Between a toy gearbox's sliding gear and its axle gear we need a pinion that stays in mesh whichever speed is chosen. It is pressed on a plain 2 mm steel shaft.

Datum: the sliding gear's middle position along the shaft. That gear has 16 teeth, module 0.5, 20 degrees, shifted 0.25; it is 3.8 mm wide, lies 6.5 mm away axis to axis, and moves 5.3 mm left or right. At least three quarters of its width must stay engaged. The axle gear has 28 unshifted teeth, 9.375 mm away, and covers 1 to 4 mm right of the datum. The gearbox plates stand 10.5 mm to the right and 19.5 mm to the left.

The right-hand stop is the slowest speed, with up to 14 N at the teeth in an overload: the axle gear, of 7 mm pitch radius, slips on its axle at 0.1 N m at most. The left-hand stop is the fastest, with about 1 N. The neighbours' teeth are thinned by only 0.04 mm each for backlash. Quantity: 5,000 a year.

Nine teeth with a profile shift of 0.25 fit both centre distances and leave 0.66 to 0.78 mm of wall between the roots and the straight bore.

I mould it in PA6 with all the teeth in one mould half, so there is no parting line along them. They then need draft, 0.5 degrees, and every millimetre of length thins the far end. Covering the sliding gear completely would take 14.4 mm. I stop at 13 mm, centred on the datum: at the outer stops 3.1 of 3.8 mm stay engaged, about four fifths.

The draft is put to use. Teeth of full thickness sit at the right, where the slowest speed loads them most; the thin end, at the left, sees only about 1 N. The thinning also adds backlash, at least 0.04 mm at the axle gear. At the right end it adds none: in the slowest speed the play comes mainly from the sliding gear's own 0.04 mm.

The 1.95 mm bore grips the plain shaft along nearly the whole length, with lead-ins at both ends.

The model, in FreeCAD:

```python
"""Long pinion. z = 0 is its right end, 6.5 mm right of the datum, with the full teeth; +Z points left."""

import FreeCAD as App
import Part
from FreeCAD import Vector
from math import acos, asin, cos, degrees, pi, radians, sin, sqrt, tan

PRESS_BORE = 1.95  # for a press fit on the 2 mm shaft
BORE_LEAD, BORE_FLARE = 0.3, 0.18  # depth and width of the lead-in at a bore's mouth
TOOTH_DRAFT = 0.5
MODULE, PRESSURE_ANGLE = 0.5, 20
THINNING, ROOT_FILLET = 0.04, 0.15  # the thinning is that of the neighbours' teeth; this pinion is drawn without it
PROFILE_SHIFT, UNSHIFTED_TEETH = 0.25, 17  # in modules, on gears of fewer teeth than this
PINION_TEETH = 9
PINION_L = 13


def mesh_radius(teeth):
    """The pitch radius with the profile shift: the teeth reach one module beyond it."""
    return MODULE * (teeth / 2 + (PROFILE_SHIFT if teeth < UNSHIFTED_TEETH else 0))


def toward(point, distance, angle):
    return point + Vector(distance * cos(radians(angle)), distance * sin(radians(angle)), 0)


def gear_outline(teeth, turn=0, thinning=THINNING):
    """Involute teeth, radial below the base circle and rounded at the root; a tooth's middle lies at the angle turn."""
    pitch_r = MODULE * teeth / 2
    base_r = pitch_r * cos(radians(PRESSURE_ANGLE))
    tip_r, root_r = mesh_radius(teeth) + MODULE, mesh_radius(teeth) - 1.25 * MODULE
    start_r = max(base_r, root_r)
    thickness = pi * MODULE / 2 + 2 * (mesh_radius(teeth) - pitch_r) * tan(radians(PRESSURE_ANGLE)) - thinning

    def half_angle(r):
        roll, at_pitch = acos(min(base_r / r, 1)), radians(PRESSURE_ANGLE)
        return degrees(thickness / (2 * pitch_r) + tan(at_pitch) - at_pitch - tan(roll) + roll)

    # the root fillet touches the radial flank at foot_r and the root circle at root_angle
    center = Vector(0, 0, 0)
    fillet_r = root_r + ROOT_FILLET
    foot_r = sqrt(fillet_r**2 - ROOT_FILLET**2)
    swing = degrees(asin(ROOT_FILLET / fillet_r))
    root_angle = half_angle(start_r) + swing

    def flank(middle, side):
        """The points of one side of a tooth, from the root circle to the tip."""
        fillet_center = toward(center, fillet_r, middle + side * root_angle)
        return [
            toward(center, root_r, middle + side * root_angle),
            toward(fillet_center, ROOT_FILLET, middle + side * (root_angle - swing / 2 + 225)),
            toward(center, foot_r, middle + side * half_angle(start_r)),
        ] + [
            toward(center, r, middle + side * half_angle(r))
            for r in (start_r, (start_r + tip_r) / 2, tip_r)
        ]

    edges = []
    pitch = 360 / teeth
    for i in range(teeth):
        middle = turn + i * pitch
        up = flank(middle, -1)
        down = flank(middle, 1)[::-1]
        next_root = toward(center, root_r, middle + pitch - root_angle)
        edges += [
            Part.Arc(up[0], up[1], up[2]).toShape(),
            Part.LineSegment(up[2], up[3]).toShape(),
            Part.Arc(up[3], up[4], up[5]).toShape(),
            Part.Arc(up[5], toward(center, tip_r, middle), down[0]).toShape(),
            Part.Arc(down[0], down[1], down[2]).toShape(),
            Part.LineSegment(down[2], down[3]).toShape(),
            Part.Arc(down[3], down[4], down[5]).toShape(),
            Part.Arc(down[5], toward(center, root_r, middle + pitch / 2), next_root).toShape(),
        ]
    return Part.Wire(edges)


def bore(d, z0, z1):
    """A through bore along Z with a lead-in at both mouths, to be subtracted."""
    r = d / 2
    points = [(0, z0), (r + BORE_FLARE, z0), (r, z0 + BORE_LEAD), (r, z1 - BORE_LEAD), (r + BORE_FLARE, z1), (0, z1), (0, z0)]
    profile = Part.Face(Part.makePolygon([Vector(x, 0, z) for x, z in points]))
    return profile.revolve(Vector(0, 0, 0), Vector(0, 0, 1), 360)


length = PINION_L

outline = gear_outline(PINION_TEETH, thinning=0)
drafted = outline.makeOffset2D(-length * tan(radians(TOOTH_DRAFT)), join=2).Wires[0]
part = Part.makeLoft([outline, drafted.translated(Vector(0, 0, length))], True, True)
part = part.cut(bore(PRESS_BORE, 0, length))

result = part
Part.show(result)
```
